Each front wheel of a small robot car turns together with a shaft that runs in the steering knuckle. Positions are along the shaft, from the kingpin axis outward.

- Knuckle: nylon, plain bore of 2.7 mm from −9.7 to +9.7. The shaft turns in it.
- Wheel: an ABS hub with a blind bore of 2.46 mm, from 9.85 to 20. It is pressed on once and must not slip or come off.
- Collar: bore 2.6 mm, from −9.85 to −14.35, held by an M2 set screw.
- At full lock the steering lever's edge comes to −24.
- The load is up to 3.5 N at the tyre's middle, 17.25 mm out.
- Indoor use, but hands and damp cloths touch it.
- 6,000 a year.

The bores settle the diameter: 2.5 mm has 0.2 mm of play in the knuckle, slides through the collar and is 0.04 mm tight in the hub. So the shaft can stay one diameter from end to end, but for a knurl inside the hub, and is simply turned from bright free-cutting steel bar.

Its length is 40 mm, from the hub's floor at +20 to −20. That passes the collar by 5.65 mm and stays 4 mm short of the lever at full lock.

The tyre's load acts 17.25 − 9.7 = 7.55 mm beyond the knuckle, so 3.5 N bends the shaft with 26 N mm. On 2.5 mm that is 17 MPa, which is little for steel.

The outer end must be knurled, because a light press alone would relax in ABS: a plain end would be only 0.04 mm tight, and the wheel could slip or come off. So it has two bands of straight knurl, from +11 to +14 and from +16 to +19, each with 24 teeth rolled up to 2.6 mm over the crests, which is 0.14 mm tight in the hub. The teeth hold the wheel against turning, and the ABS that closes in between the bands, behind the outer one, holds it against a pull. A diamond knurl would scrape the bore all round as it is pressed in. Both ends have 0.3 mm chamfers, which lead the shaft into its bores. Nickel plating keeps off rust.

CAD program (build123d, mm):

```python
"""Axle. z = 0 is the inner end, at -20 from the kingpin axis; the outer end goes into the wheel's hub, where two knurled bands hold it."""

from build123d import *

AXLE_D, AXLE_L, AXLE_CHAMFER = 2.5, 40, 0.3
KNURL_D, KNURL_L, KNURL_TEETH = 2.6, 3, 24  # over the crests; straight teeth, rolled
KNURLS_Z = 31, 36  # where each band starts
UP = (Align.CENTER, Align.CENTER, Align.MIN)

with BuildPart() as axle:
    Cylinder(AXLE_D / 2, AXLE_L, align=UP)
    chamfer(axle.edges().filter_by(GeomType.CIRCLE), AXLE_CHAMFER)
    for z in KNURLS_Z:  # a toothed length takes the place of the plain one
        with Locations((0, 0, z)):
            Cylinder(AXLE_D, KNURL_L, align=UP, mode=Mode.SUBTRACT)
        with BuildSketch(Plane.XY.offset(z)):
            with PolarLocations(0, KNURL_TEETH // 4, angular_range=90):  # the corners of each square are four teeth
                RegularPolygon(KNURL_D / 2, 4)
        extrude(amount=KNURL_L)

result = axle.part
```
